Needed: road wheels for a classroom car of up to 220 g that is driven over smooth floors and off desks.

- The axle's centre is 22 mm above the floor.
- The axle is smooth 2 mm steel wire, 1.985 to 2.014 mm. The wheel turns with it, and pupils fit it in a vice.
- The wire's end must not stand out beyond the wheel, for safety.
- On the tighter side, a pulley's face lies 6.1 mm in from the end of the axle. The wheel may not touch it.
- The car may be no wider than 60 mm from its middle on either side; the axle ends at 53.8 mm there.
- The wheels together pass on 0.025 N m before they spin. One held by hand sees up to 0.11 N m and may not break. Top speed is about 1,500 rpm.
- 40,000 a year. Indoors, dry.

The axle height gives a diameter of 44 mm. Falls matter more than load here, since each wheel carries about 0.5 N. I mould it in polypropylene, which is tough and can stretch over the wire.

The tread is 4.3 mm wide. The hub stands 1 mm further out, so the bore is 5.3 mm long and steadies the wheel. The axle ends flush with the hub's outer face, and 0.8 mm remains to the pulley. The 1.9 mm bore presses on smooth wire and has a lead-in at both mouths.

A solid disc would use more plastic and cool slowly. Six spokes, 2.6 mm thick, join a 6.2 mm hub to a rim 4.8 mm deep. They widen from under 4 to about 6 mm towards the rim.

The mould parts at the middle of the tread, with 2° of draft to each side on the rim, hub and spokes, so the wheel runs on its centre line. The spokes' sides stand 1.3 mm deep in each half of the mould, and without draft they would drag as it opens. The 2° takes 0.05 mm off each side at the spoke's faces. Holding it at 0.11 N m is to be tested.

The model, in FreeCAD:

```python
"""Wheel."""

import math
import FreeCAD as App
import Part
from FreeCAD import Vector

TIGHT_BORE = 1.9
LEAD_IN = 0.3
DRAFT = 0.6
EDGE_R = 0.3
WHEEL_D = 44
WHEEL_W = 4.3
WHEEL_RIM = 4.8
WHEEL_DRAFT = 2
WHEEL_HUB_D = 6.2
WHEEL_HUB_PROUD = 1
SPOKES = 6
SPOKE_T = 2.6
SPOKE_WIDTHS = ((2.2, 3.9), (9, 3.9), (18, 6.2))  # radius, width at the parting line


def rise(height, angle=DRAFT):
    return height * math.tan(math.radians(angle))


def turned(*points):
    """A closed profile of (radius, z) points, revolved about Z."""
    wire = Part.makePolygon([Vector(r, 0, z) for r, z in points + points[:1]])
    return Part.Face(wire).revolve(Vector(0, 0, 0), Vector(0, 0, 1), 360)


def shaft_bore(d, z0, z1):
    """A bore with a lead-in at both mouths, to subtract."""
    r = d / 2
    return turned((0, z0), (r + LEAD_IN, z0), (r, z0 + LEAD_IN), (r, z1 - LEAD_IN), (r + LEAD_IN, z1), (0, z1))


outer, inner, half, lean = WHEEL_D / 2, WHEEL_D / 2 - WHEEL_RIM, WHEEL_W / 2, rise(WHEEL_W / 2, WHEEL_DRAFT)
hub, nose = WHEEL_HUB_D / 2, WHEEL_W / 2 + WHEEL_HUB_PROUD

rim = turned((inner, 0), (inner + lean, -half), (outer - lean, -half), (outer, 0), (outer - lean, half), (inner + lean, half))
rim = rim.makeFillet(EDGE_R, [e for e in rim.Edges if isinstance(e.Curve, Part.Circle) and abs(e.CenterOfMass.z) > 1])
boss = turned((0, -half), (hub - lean, -half), (hub, 0), (hub - rise(nose, WHEEL_DRAFT), nose), (0, nose))

sections = []
for z in (-SPOKE_T / 2, 0, SPOKE_T / 2):  # the sides have draft both ways from the parting line
    inset = rise(abs(z), WHEEL_DRAFT)
    left = [Vector(r, w / 2 - inset, z) for r, w in SPOKE_WIDTHS]
    right = [Vector(r, inset - w / 2, z) for r, w in SPOKE_WIDTHS]
    sections.append(Part.Wire([
        Part.Arc(*left).toShape(),
        Part.makeLine(left[2], right[2]),
        Part.Arc(right[2], right[1], right[0]).toShape(),
        Part.makeLine(right[0], left[0]),
    ]))
spoke = Part.makeLoft(sections, True, True)  # solid, ruled
spokes = [spoke.rotated(Vector(0, 0, 0), Vector(0, 0, 1), i * 360 / SPOKES) for i in range(SPOKES)]

wheel = rim.multiFuse([boss] + spokes).removeSplitter()
wheel = wheel.cut(shaft_bore(TIGHT_BORE, -half, nose)).removeSplitter()

result = wheel
Part.show(result)
```
